- Job: on a folding drone, carry the rubber jaw that holds a folded arm tube during transport.
- Mounting: flat face of a frame block with two M5 through bolts. Datum is bolt A on that face: x outboard, y along the frame, z away from the face. Bolt B is at (−37, 37, 0).
- The bolts are tightened to 3 to 4.5 kN over metal sleeves, 8 mm outside and 5 mm long, which sit in this part.
- Tube axis: passes through (61.7, −48.0, 95.6) and rises 16.7° from the face toward +y, almost parallel to the y-z plane.
- Jaw: 52 mm outside, 20 mm long, bonded in. Its mouth faces outboard, tipped 16° away from the face, and must stay open over about 125°.
- Load: 170 N at the jaw, toward or away from the face, in 5 g jolts.
- Outdoors, with spray chemicals and washing.
- 1,000 a year.

The jaw hangs well outside the bolts, so the part is a deep, light arm. A 170 N pull acts 130 mm from bolt B, and the bolts are 52 mm apart: about 420 N in bolt A, far below its clamping force.

I mould it in PA6-GF30, parted across the tube's axis. The body is 22 mm deep. Pockets from both sides leave a 3 mm web, a rim of about 3.2 mm and 2.4 mm ribs, so no thick block has to cool. A rim 3.2 mm thick also backs the jaw's seat.

The seat is 52 mm at the parting and opens by 0.5° draft to each side. The outline cuts across it, which leaves the mouth free.

The foot is a 5 mm flange, as thick as the metal sleeves are long, so they take the bolt load and the nylon doesn't creep. Its bolt holes lie 73° off the tool's draw and are drilled afterwards, at 7.9 mm, to grip the sleeves.

A plain, narrow foot would be too weak. The same 170 N pull presses its far end onto the block with 250 N at bolt B. In a foot 18 mm wide, 30 mm from B, that makes 7.5 N m, or 100 MPa in the 5 mm flange. Moist PA6-GF30 breaks at about 110 MPa, and repeated jolts allow about 50 MPa. So the foot's inboard edge runs straight from the body toward bolt B, which makes the foot 29 mm wide at that place. That alone would leave 62 MPa, so a rib stands on this edge, 15 mm high, 4 mm thick at the body and 3.2 mm at its end. It brings the stress there down to about 25 MPa. Where the rib ends, 10 mm short of bolt B, the flange alone takes about 31 MPa. The rib lies about 20° off the tool's draw, so the tool isn't trapped between it and the body. On the mirrored bracket, it passes the radio antenna's tab under bolt A with over 1 mm to spare.

CAD program (build123d, mm):

```python
"""Clip bracket A. The origin is not bolt A but the middle of the jaw, on the tube's axis: x points outboard, y away from the block's face,
and z along the tube, toward the brief's -y."""

import functools
import math
from build123d import *

ARM_Z = 475
HINGE_X, HINGE_Y = 236, 230
ARM_AZIMUTH, CANT, FOLD = 45, 23.5, 134
PIN_OFFSET = 32
BOX_H = 50
ROOT_FLOOR = 2
ROOT_H = BOX_H / 2 + ROOT_FLOOR
FLANGE_T = 5
LIMITER_HOLE = 7.9
CLIP_BOLTS = [(217, 174), (180, 211)]
CLIP_AT, CLIP_T, CLIP_RIB = 352, 22, 2.4
CLIP_RIBS = [((-73, -99), (-34, -14)), ((-90, -64), (-42, -84)), ((-80, -38), (-24, -61)), ((-68, -12), (-22, -31)), ((-58, 12), (-24, -2))]
CLIP_PLAN = [(-85, -72, 20), (-84, -112, 3), (-69, -112, 3), (-9, -30, 6), (10, -30, 14), (19, -24, 2), (4, 30, 2),
             (-10, 31, 20), (-44, 25, 14)]
CLIP_FOOT = [(198, 144, 0), (225, 144, 0), (225, 178, 7), (181, 222, 7), (168.5, 209.5, 7), (177, 201, 10)]
FOOT_RIB, FOOT_RIB_H = [(197.9, 144), (202.5, 145), (181.4, 198.1), (178.4, 197)], 15  # on the foot's inboard edge, up to 10 mm short of bolt B
JAW_D = 52
DRAFT = 1
ALONG_X = Vector(1, 0, 0)
ALONG_Z = Vector(0, 0, 1)
CUT, COMMON = Mode.SUBTRACT, Mode.INTERSECT


def sin(degrees):
    return math.sin(math.radians(degrees))


def cos(degrees):
    return math.cos(math.radians(degrees))


def tan(degrees):
    return math.tan(math.radians(degrees))


def oblong(x0, x1, y0, y1, radius=0):
    return [(x0, y0, radius), (x1, y0, radius), (x1, y1, radius), (x0, y1, radius)]


def outline(corners, inset=0.0, plane=Plane.XY):
    """A face through corners (x, y) or (x, y, radius), drawn inset all round."""
    points = [Vector(*c[:2]) for c in corners]
    sense = math.copysign(1, sum(a.cross(b).Z for a, b in zip(points, points[1:] + points[:1])))
    marks = []
    for k, corner in enumerate(corners):
        come, go = (points[k] - points[k - 1]).normalized(), (points[(k + 1) % len(points)] - points[k]).normalized()
        turn = math.atan2(come.cross(go).Z, come.dot(go))
        inward = ALONG_Z.cross(come + go).normalized() * sense
        tip, convex = points[k] + inward * inset / math.cos(turn / 2), math.copysign(1, turn * sense)
        radius = max(corner[2] - convex * inset, 0.3) if corner[2:] and corner[2] else 0
        back = radius * abs(math.tan(turn / 2))
        marks.append((tip - come * back, tip + inward * convex * radius * (1 / math.cos(turn / 2) - 1), tip + go * back))
    edges = []
    for (start, middle, end), following in zip(marks, marks[1:] + marks[:1]):
        if start != end:
            edges.append(Edge.make_three_point_arc(start, middle, end))
        edges.append(Edge.make_line(end, following[0]))
    return Face(Wire(edges)).moved(plane.location)


def prism(corners, z0, z1, draft=0.0, inset=0.0, plane=Plane.XY):
    """The outline drawn out from z0 to z1; with draft it narrows on the way."""
    first = outline(corners, inset, plane.offset(z0))
    if not draft:
        return Solid.extrude(first, plane.z_dir * (z1 - z0))
    return Solid.make_loft([first.outer_wire(), outline(corners, inset + abs(z1 - z0) * tan(draft), plane.offset(z1)).outer_wire()], ruled=True)


def rod(at, way, d, length, draft=0.0):
    """A round boss, pin or hole that starts at a point; with draft it narrows on the way."""
    plane = Plane(Vector(at), z_dir=Vector(way))
    return Solid.make_cone(d / 2, d / 2 - length * tan(draft), length, plane) if draft else Solid.make_cylinder(d / 2, length, plane)


def through(at, way, d, length):
    """A hole that reaches equally far to both sides of a point."""
    return rod(Vector(at) - Vector(way).normalized() * length / 2, way, d, length)


def rib(a, b, thick, z0, z1, draft=0.5, plane=Plane.XY):
    """A straight rib from a to b that stands on z0."""
    a, b = Vector(*a), Vector(*b)
    side = ALONG_Z.cross(b - a).normalized() * thick / 2
    return prism([(p.X, p.Y) for p in (a - side, b - side, b + side, a + side)], z0, z1, draft, plane=plane)


def point(place, *at):
    return (place * Pos(*at)).position


def heading(place, *way):
    return point(place, *way) - place.position


piece = functools.cache


def hinge_place(sx, sy):
    """X along the open arm, Y toward the side it folds to, Z along the pin. Front arms fold back and up, rear arms forward and down."""
    out = Vector(sx * cos(ARM_AZIMUTH), sy * sin(ARM_AZIMUTH), 0)
    side = Vector(sx * sin(ARM_AZIMUTH), -sy * cos(ARM_AZIMUTH), 0) * cos(CANT) - ALONG_Z * sy * sin(CANT)
    return Plane((sx * HINGE_X, sy * HINGE_Y, ARM_Z), x_dir=out, z_dir=out.cross(side)).location


def knuckle_place(sx, sy):
    return hinge_place(sx, sy) * Pos(0, PIN_OFFSET) * Rot(Z=FOLD) * Pos(0, -PIN_OFFSET)


def arm_place(sx, sy):
    """X along the folded arm, Z the way that is up in flight."""
    hinge = hinge_place(sx, sy)
    return knuckle_place(sx, sy) * hinge.inverse() * Plane(hinge.position, x_dir=heading(hinge, 1, 0, 0), z_dir=ALONG_Z).location


def clip_place(sx, sy):
    """The clip that holds the folded arm of that corner: Z along the tube toward its hinge, Y away from the frame's middle plane."""
    tube = arm_place(sx, sy) * Pos(CLIP_AT, 0, 0)
    along = -heading(tube, 1, 0, 0)
    return Plane(tube.position, x_dir=ALONG_X - along * along.X, z_dir=along).location


CLIP_SOLE = Plane(clip_place(1, -1).inverse() * Pos(0, 0, ARM_Z + ROOT_H))  # the root block's face, seen from the clip


def both_ways(corners, half, inset=0.0):
    """An outline drawn out to both sides of a parting at z = 0, with draft."""
    return prism(corners, 0, half, DRAFT, inset).fuse(prism(corners, 0, -half, DRAFT, inset))


@piece
def make_clip_bracket_a(drilled=True):
    half, pockets = CLIP_T / 2, []
    for side, lowest in ((1, -93), (-1, -96)):
        with BuildPart() as lattice:
            add(prism(CLIP_PLAN, side * half, side * 1.5, DRAFT, 3.2))
            add(prism(oblong(-99, -8, lowest, 40), side * half, side * 1.5, DRAFT), mode=COMMON)
            add(rod((0, 0, 0), ALONG_Z * side, JAW_D + 6.4, half + 1, DRAFT), mode=CUT)
            add([rib(a, b, CLIP_RIB, side, side * (half + 1)) for a, b in CLIP_RIBS], mode=CUT)
        pockets += lattice.solids()
    with BuildPart() as bracket:
        add(both_ways(CLIP_PLAN, half))
        add([rod((0, 0, 0), way, JAW_D, half, -0.5) for way in (ALONG_Z, -ALONG_Z)], mode=CUT)
        split(bisect_by=CLIP_SOLE)
        add(pockets, mode=CUT)
        rise = Pos(0, FLANGE_T / CLIP_SOLE.z_dir.Y)
        add(Solid.make_loft([outline(CLIP_FOOT, 0.1, CLIP_SOLE).outer_wire(), outline(CLIP_FOOT, 0, CLIP_SOLE).moved(rise).outer_wire()],
                            ruled=True).split(Plane.XY, Keep.BOTTOM))
        crest = Vector(0, (FLANGE_T + FOOT_RIB_H) / CLIP_SOLE.z_dir.Y, 0)
        add(Solid.extrude(outline(FOOT_RIB, plane=CLIP_SOLE), crest).split(Plane.XY, Keep.BOTTOM))  # keeps the foot from bending between the bolts
        if drilled:
            add([through(CLIP_SOLE.from_local_coords((x, y, 0)), CLIP_SOLE.z_dir, LIMITER_HOLE, 2 * FLANGE_T) for x, y in CLIP_BOLTS], mode=CUT)
    return bracket.part


result = make_clip_bracket_a()
```
